A net over each drone's rotors is held up by eight bent wires, and every wire's lower end needs a footing on the lid. The wire is 2 mm spring steel, painted. It comes straight down, square to the lid, and its end stops 1.5 mm above the surface. Its bend begins 12 mm above the lid, so stay below that. The lid is 1 mm PET sheet, flat here, and must not be drilled. At the tightest spot its edge is 7.9 mm from the wire's axis. At four of the eight wires the lid has a 3.2 mm lacing hole, which must stay open; its centre is 6.9 mm from the wire's axis, toward the lid's edge.

The load is a hand laid on the net, say 40 N over the eight wires, and steady vibration from the rotors. The parts fly, so keep them light. 160 a year.

With no holes allowed in the lid, the foot is glued on, and the base should be as wide as the edge permits. A 14 mm disc leaves 0.9 mm to the edge and gives 154 mm² of bond. One wire's share of the hand is only 5 N, so the area is there for the vibration, which would peel a small spot of glue.

A full disc, though, would cover half of the lacing hole at four of the wires, whose rim is only 5.3 mm from the axis. So disc and cone have a flat 4.5 mm from the axis, which is turned to the hole when the foot is glued on. That clears the hole by 0.8 mm and leaves 135 mm² of bond.

The disc is 1.5 thick, and the wire's end stands on it. Above it a cone narrows into a sleeve 5.6 across that ends 8 mm above the lid, under the wire's bend. The socket is 2.3 wide and 6.5 deep. At 2.1 it would be too tight, as paint brings the 2 mm wire to 2.1 or more. A hole this small also prints some 0.1 to 0.2 under size, so it is drilled out to 2.3 after printing, 6.5 deep at full width; the drill's point still leaves 0.8 of the disc under it. Then the wire goes in with a film of adhesive and stands upright by itself while that sets.

PA12 powder printing suits such a small part: many fit in one build, no tool is needed, and the slightly rough surface holds glue well.

CAD program (build123d, mm):

```python
"""Guard foot."""

from build123d import *

GUARD_RIB_D = 2
GUARD_SOCKET = 8
GUARD_FOOT_T = 1.5
GUARD_FOOT_FLAT = 4.5  # from the axis; turned to the lid's lacing hole


def outline(points, radius=0, plane=Plane.XY):
    with BuildSketch(plane) as sketch:
        with BuildLine():
            Polyline(*points, close=True)
        make_face()
        if radius:
            fillet(sketch.vertices(), radius)
    return sketch.sketch


def turned(profile):
    """Revolves a profile of (radius, z)."""
    revolve(outline(profile, plane=Plane.XZ), Axis.Z)


socket = GUARD_RIB_D / 2 + 0.15  # room for paint and glue; drilled out after printing
with BuildPart() as foot:
    turned([(0, 0), (7, 0), (7, GUARD_FOOT_T), (2.8, 3), (2.8, GUARD_SOCKET), (socket, GUARD_SOCKET), (socket, GUARD_FOOT_T), (0, GUARD_FOOT_T - 0.6 * socket)])  # ends in the drill's point
    split(bisect_by=Plane.YZ.offset(-GUARD_FOOT_FLAT))

result = foot.part
```
